Design the lid over the electronics in a serving robot's base, just under its lowest shelf. Drinks will be spilled on it. 3,000 a year.

Datum: the robot's vertical axis and the floor; x forward, y left, mm.
- Steel deck below, top at 244, with M4 threads at (±130, ±130).
- Base covers round it: outer radius 243, upper edge at 250. A foam seal 4 wide and 2 thick lies between, squeezed by 0.6.
- Two uprights pass through. With its cable, each fills x −55 to 0, y ±206.5 to ±226.5. Its wing runs on back to x −80, and the wing's outer face slopes in from y ±218.5 to ±210. Panels overhang them from 290.4 up.
- Two lugs of the body shells rest on the lid at 284, at (−205, ±36), and are held there by 3.5 mm thread-forming screws.
- Screws at (85, ±192) on the deck must stay reachable from above.
- The shelf's frame begins at 289 and lies within y ±203.5.

Water must run off outside and find no open hole. One ABS moulding, 3 mm thick, does this without joints.

The brim reaches 244 mm radius, 1 mm beyond the base covers, and slopes 8 degrees, so spills drip outside them. Its underside at 251.4 mm squeezes the seal by the 0.6 mm asked for. Round each upright stands a collar 6 mm above the top face, which keeps a puddle out of the opening.

The deck lies 40 mm below the top face, so four tapered wells reach down to it. Each is 13 mm wide at the top: a screwdriver passes, and a standard rubber plug closes it. Two more 13 mm holes give access to the screws at (85, ±192) and take the same plugs. Bosses under the top face give the shell lugs' screws their thread. Wells, collars and walls all draw vertically, so the tool needs no slides.

The part in CadQuery (millimetres):

```python
"""Top cover."""

import math
import cadquery as cq

WALL = 3  # moulded covers
LEAD_IN = 0.5  # chamfer on bores and shaft ends
CLEAR = {3: 3.4, 4: 4.5, 5: 5.5, 6: 6.6, 8: 9}  # clearance holes, ISO 273 medium
PILOT = {2.9: 2.3, 3.5: 2.8, 4.2: 3.4}  # cored holes for thread-forming screws
SIDES = (1, -1)  # left, right
BASE_R = 243
BASE_Z1 = 250
TAB_DRAFT = 0.55
DECK_TAB = 66
DECK_TAB_R = 210
TOP_R, TOP_Z, TOP_LEAN = 237, 284, 5
RIM_SEAL_T = 2
RIM_SEAL_SQUEEZE = 0.6
BRIM_R, BRIM_Z, BRIM_T, BRIM_FALL = BASE_R + 1, BASE_Z1 + RIM_SEAL_T - RIM_SEAL_SQUEEZE, 1.8, 8  # the top cover sheds spills outside the base covers
COLLAR_HOLE = [(-82, 206.1), (2, 206.1), (2, 227), (-56, 227), (-82, 212)]  # round an upright, its wing and a lead
COLLAR_HOLE_R = 2
COLLAR_T, COLLAR_Z, PLUG_D = 1.7, TOP_Z + 6, 13
TOP_WELLS = [(x, y) for x in (-130, 130) for y in (-130, 130)]
APRON_TAB, APRON_TAB_R = 170, 208
DECK_Z = 240
DECK_T = 4
DECK_TOP = DECK_Z + DECK_T


def sin(angle):
    return math.sin(math.radians(angle))


def cos(angle):
    return math.cos(math.radians(angle))


def tan(angle):
    return math.tan(math.radians(angle))


def polar(r, bearing, z=0):
    return (r * cos(bearing), r * sin(bearing), z)


def turned(points):
    return cq.Workplane("XZ").polyline(points).close().revolve(360, (0, 0, 0), (0, 1, 0))


def pegs(places, d, length, draft=0):
    """Pins, holes or bosses that run back from each place, and widen by the draft."""
    peg = turned([(0, 0), (d / 2, 0), (d / 2 + abs(length) * tan(draft), -length), (0, -length)]).val()
    return cq.Workplane("XY").pushPoints(places).eachpoint(lambda place: peg.moved(place))


def pilots(places, size, depth):
    """Cored holes for thread-forming screws, with half a degree of draft."""
    return pegs(places, PILOT[size] + 0.1, depth, -0.55)


FRONT_TOP_SCREWS = [polar(DECK_TAB_R, s * DECK_TAB, DECK_TOP + WALL) for s in SIDES]
TOP_SCREWS = [(x, y, DECK_TOP + WALL) for x, y in TOP_WELLS]
APRON_SCREWS = [polar(APRON_TAB_R, s * APRON_TAB, TOP_Z + WALL) for s in SIDES]


def top_form(inset=0, foot=BASE_Z1 - 40):
    lean = tan(TOP_LEAN)
    form = turned([
        (0, foot),
        (TOP_R - inset + (BASE_Z1 - foot) * lean, foot),
        (TOP_R - inset - (TOP_Z - inset - BASE_Z1) * lean, TOP_Z - inset),
        (0, TOP_Z - inset),
    ])
    return form.faces(">Z").edges().fillet(14 - inset)


def top_wells(grow=0):
    floor = PLUG_D - 2 * (TOP_Z - DECK_TOP - WALL) * tan(1.5)
    return pegs([(x, y, z - grow) for x, y, z in TOP_SCREWS], floor + 2 * grow, -50, 1.5)


def collars(grow, foot, top=COLLAR_Z):
    profile = cq.Wire.makePolygon([cq.Vector(x, y, foot) for x, y in COLLAR_HOLE], close=True)
    profile = profile.fillet2D(COLLAR_HOLE_R, profile.Vertices())
    left = (
        cq.Workplane("XY", origin=(0, 0, foot))
        .newObject([profile])
        .toPending()
        .offset2D(grow + (COLLAR_Z - foot) * tan(TAB_DRAFT))
        .extrude(top - foot, taper=TAB_DRAFT)
    )
    return left.mirror("XZ", union=True)


root = TOP_R - WALL / 2
brim = turned([
    (root, BRIM_Z),
    (BRIM_R, BRIM_Z),
    (BRIM_R - 0.1, BRIM_Z + BRIM_T - LEAD_IN),
    (BRIM_R - 0.1 - LEAD_IN, BRIM_Z + BRIM_T),
    (root, BRIM_Z + BRIM_T + (BRIM_R - root) * tan(BRIM_FALL)),
])

cover = (
    top_form(foot=BRIM_Z)
    .cut(top_form(WALL))
    .union(brim)
    .union(collars(COLLAR_T, BRIM_Z + 8).cut(top_form(WALL / 2)))  # keep spills off the uprights
    .union(top_form(WALL / 2).intersect(top_wells(WALL)))
    .union(pegs([(x, y, z - WALL - 13) for x, y, z in APRON_SCREWS], 7.4, -11, 1))
    .cut(top_wells())
    .cut(pegs(TOP_SCREWS, CLEAR[4], WALL))
    .cut(pilots(APRON_SCREWS, 3.5, 14))
    .cut(collars(0, BASE_Z1, COLLAR_Z + 1))
    .cut(pegs(FRONT_TOP_SCREWS, PLUG_D, -50))  # with the plugs out, a driver reaches the front covers' upper screws
)

result = cover
```
